The output shaft of a locking air clamp turns a link's thrust into torque on two arms. Distances run from the centre plane.

- Link: 15 mm thick, with a round end of 14.5 mm radius, on a pin 30 mm from the shaft axis. The pin is pressed in, 18 mm on the left and 20.5 mm on the right. The link's flank passes 15.2 mm from the shaft axis.
- Bearings: 28 mm bore, from 12.5 to 23.5 mm on each side, with O-rings out to 26 mm.
- Arms: 20 mm wide, from 28 mm outwards, on 22 mm squares. They must slide on by hand, in four positions; a cap with two M10 screws then clamps each on its square. When clamped, the crank points 5.74° below the arms.
- Torque: 420 N m clamping, 1,800 N m standing still, shared by both arms.
- Room for the crank: 46.5 mm radius, 25 mm wide.
- 3,000 a year.

Crank and shaft are one drop forging in 42CrMo4, so no joint has to pass 1,800 N m. It is turned, milled, hardened to 45 HRC and ground on journals, squares and pin seats.

The crank is a fork 24.8 mm wide, just inside the bearings. Its 15.2 mm slot takes the link between two 4.8 mm cheeks, which load the pin from both sides. Between the cheeks the hub is 28 mm, so the link passes with just over 1 mm. The pin seats are 0.04 mm tight and differ in size, as the pin does.

The journals are 27.96 mm. The squares are 21.96 mm across flats for a hand fit, with corners turned to 27 mm, and are set 5.74° to the crank. With 900 N m each, they see roughly 900,000 / (0.2 × 22³) = 420 MPa in shear. The shaft is 107 mm long, so the squares stand 5.5 mm beyond the arms.

The part in OpenSCAD (millimetres):

```openscad
// Crank shaft.

$fn = 96;
eps = 0.01;

ROD_OFFSET = 37;  // from the shaft up to the piston rod
CRANK_R = 30;
LINK_L = 40;  // the link is long enough that, fully open, it stays well out of line with the crank
SHUT_ANGLE = asin((ROD_OFFSET - LINK_L) / CRANK_R);
PIN_D = 20;
PIN_PRESS = 0.04;
PIN_PLAY = 0.03;
PIN_LEAD = 0.3;
SIDE_PLAY = 0.1;
LINK_T = 15;
CRANK_PIN_STEPS = [18, PIN_D - PIN_PLAY, 20.5];
SHAFT_L = 107;
SQUARE = 22;
SQUARE_CORNERS = 27;
SHAFT_CHAMFER = 1;
SQUARE_PLAY = 0.04;
SQUARE_FLATS = SQUARE - SQUARE_PLAY;
JOURNAL_D = 28;
JOURNAL_PLAY = 0.04;
HUB_D = 28;
LEVER_W = 24.8;
LEVER_SLOT_W = LINK_T + 2 * SIDE_PLAY;  // a fork round the link
LEVER_ROOT_R = 17;
LEVER_EYE_R = 15.5;
ARM_GAP = 56;

// A solid of revolution about z through [diameter, z].
module turned(profile) {
    rotate_extrude()
        polygon([for (p = profile) [p[0] / 2, p[1]]]);
}

module lever_outline() {
    hull() {
        circle(LEVER_ROOT_R);
        translate([CRANK_R, 0]) circle(LEVER_EYE_R);
    }
}

// One half of the shaft, from its end to the lever.
journal = JOURNAL_D - JOURNAL_PLAY;
half = [
    [SQUARE_CORNERS - 6 * SHAFT_CHAMFER, SHAFT_L / 2],
    [SQUARE_CORNERS, SHAFT_L / 2 - SHAFT_CHAMFER],
    [SQUARE_CORNERS, ARM_GAP / 2],
    [journal, ARM_GAP / 2 - (journal - SQUARE_CORNERS)],
    [journal, LEVER_W / 2]
];

// The tight holes for a stepped pin in the two cheeks of a fork, down from z = 0.
module pin_seats(steps, width) {
    large = steps[2] - PIN_PRESS;
    small = steps[0] - PIN_PRESS;
    mouth = large + 2 * PIN_LEAD;
    turned([
        [0, eps], [mouth, eps], [mouth, 0], [large, -PIN_LEAD],
        [large, -width / 2], [small, -width / 2],
        [small, -width - eps], [0, -width - eps]
    ]);
}

module make_ring(bore, outside, length) {
    turned([[bore, 0], [outside, 0], [outside, length], [bore, length]]);
}

difference() {
    union() {
        turned(concat(
            [[0, SHAFT_L / 2]],
            half,
            [for (i = [len(half) - 1 : -1 : 0]) [half[i][0], -half[i][1]]],
            [[0, -SHAFT_L / 2]]
        ));
        linear_extrude(LEVER_W, center = true) lever_outline();
    }

    translate([0, 0, -LEVER_SLOT_W / 2])
        make_ring(HUB_D, 2 * (CRANK_R + LEVER_ROOT_R), LEVER_SLOT_W);

    translate([CRANK_R, 0, LEVER_W / 2])
        pin_seats(CRANK_PIN_STEPS, LEVER_W);

    for (side = [0, 1])
        mirror([0, 0, side])
            translate([0, 0, ARM_GAP / 2])
                linear_extrude(SHAFT_L / 2)
                    difference() {
                        circle(JOURNAL_D / 2 + 1);
                        rotate(-SHUT_ANGLE) square(SQUARE_FLATS, center = true);
                    }
}
```
